In our plate shaker a small link hangs between two pairs of upright spring leaves. It moves 1.5 mm to either side, up to 18 times a second, and nothing can balance it, so keep it under 40 g.

Datum is the motor's axis and the deck below. The first pair arrives from the rear: its inner faces are at x ±44, clamped at y 31.5. The second pair leaves toward -x: its inner faces are at y ±19, clamped at x 32. Every clamp is 14 mm long, with two M3 screws 6.5 mm apart, 8.5 mm above the deck. The leaves are 9 mm high, and their lower edges need lining up.

Stay between the deck and 14 mm above it, and leave a 36 mm circle free round the axis. Leaves of the second pair pull with up to 13 N, those of the first with 6 N. 3,000 a year.

Four seats have to keep square to each other in a part that weighs little. The seats lie along two sides of the free circle, so the link is an L: a bar across the front and a leg down one side, both 14 mm wide.

I die-cast it in A380. A floor 2.2 mm thick carries upright webs of 2.5 mm, which give it stiffness for little metal. An 8 mm gusset fills the inner corner. Milled and drilled, it comes to about 8.0 cm³, or 22 g. Milled from solid it would be mostly chips, 3,000 times a year.

Castings are not flat or square enough for the leaves, so each seat block has 0.5 mm of stock and is milled, then drilled and tapped for M3. The cutter leaves a ledge below each seat, and the leaf's lower edge is pushed against it while it is clamped. The part lies from 1.5 to 13 mm above the deck, clear on both sides.

The part in CadQuery (millimetres):

```python
"""Guide frame. The origin lies on the deck, 1.5 mm toward +y from the motor's axis."""

import math

import cadquery as cq

BOSS_DRAFT = 1.5
PLAY = 0.2
STOCK = 0.5
ORBIT = 3
THROW = ORBIT / 2
LEAF_L = 78
LEAF_H = 9
LEAF_Z = 8.5
CLAMP_L = 14
CLAMP_PITCH = 6.5
SEAT_T = 5
LONG_LEAF_X, LONG_LEAF_Y, CROSS_LEAF_Y = 44, -2, 19
CLAMP_X = (LEAF_L - CLAMP_L) / 2
FRAME_Z, FRAME_T, WEB_T, GUSSET = 1.5, 2.2, 2.5, 8


def pad(x, y, z, size, height, draft):
    """A drafted block that stands on z."""
    return cq.Workplane("XY", origin=(x, y, z)).rect(*size).extrude(height, taper=draft)


FRAME_SEATS = [
    cq.Plane((CLAMP_X, s * CROSS_LEAF_Y - THROW, LEAF_Z), (1, 0, 0), (0, s, 0)) for s in (-1, 1)
] + [
    cq.Plane((s * LONG_LEAF_X, LONG_LEAF_Y + CLAMP_X, LEAF_Z), (0, 1, 0), (s, 0, 0)) for s in (-1, 1)
]
CLAMP_HOLES = [(s * CLAMP_PITCH / 2, 0) for s in (-1, 1)]


def seat_block(seat, z, height):
    """The drafted block behind one end of a leaf, from its foot at z, with stock on the leaf's seat."""
    at = seat.toWorldCoords((0, 0, STOCK - SEAT_T / 2))
    size = (SEAT_T, CLAMP_L - 1) if abs(at.x) > LEAF_L / 2 else (CLAMP_L - 1, SEAT_T)
    spread = 2 * height * math.tan(math.radians(BOSS_DRAFT))  # the size is that of the free end
    return pad(at.x, at.y, z, (size[0] + spread, size[1] + spread), height, BOSS_DRAFT)


def seat_cut(seat):
    """Each seat is milled square and tapped. It is open above; below, a ledge lines up the leaf's edge."""
    milled = (
        cq.Workplane(seat)
        .box(CLAMP_L + 2, LEAF_H + 2 * PLAY, 2, centered=(True, True, False))
        .translate((0, 0, PLAY))
    )
    screws = cq.Workplane(seat).pushPoints(CLAMP_HOLES).circle(1.5).extrude(-(SEAT_T + 0.5))
    return milled.union(screws)


def frame_casting():
    """An L that links the tips of the long leaves to the roots of the cross leaves"""
    bar_y, floor, top = LONG_LEAF_Y + CLAMP_X, FRAME_Z + FRAME_T, LEAF_Z + LEAF_H / 2
    end_x = LONG_LEAF_X + 1
    bar_low, bar_high = bar_y - CLAMP_L / 2, bar_y + CLAMP_L / 2
    leg_left, leg_right = CLAMP_X - CLAMP_L / 2, CLAMP_X + CLAMP_L / 2
    leg_low = -(CROSS_LEAF_Y + THROW + 1)
    frame = (
        cq.Workplane("XY", origin=(0, 0, FRAME_Z))
        .polyline([
            (-end_x, bar_low),
            (leg_left - GUSSET, bar_low),
            (leg_left, bar_low - GUSSET),
            (leg_left, leg_low),
            (leg_right, leg_low),
            (leg_right, bar_low),
            (end_x, bar_low),
            (end_x, bar_high),
            (-end_x, bar_high),
        ])
        .close()
        .extrude(FRAME_T, taper=2)
    )
    for seat in FRAME_SEATS:
        frame = frame.union(seat_block(seat, floor, top - floor))
    frame = frame.union(pad(CLAMP_X, -THROW, floor, (WEB_T, 2 * CROSS_LEAF_Y - SEAT_T), top - floor, 2))
    frame = frame.union(pad(-10, bar_y, floor, (2 * CLAMP_X, WEB_T), top - floor, 2))
    return frame


frame = frame_casting()
for seat in FRAME_SEATS:
    frame = frame.cut(seat_cut(seat))

result = frame
```
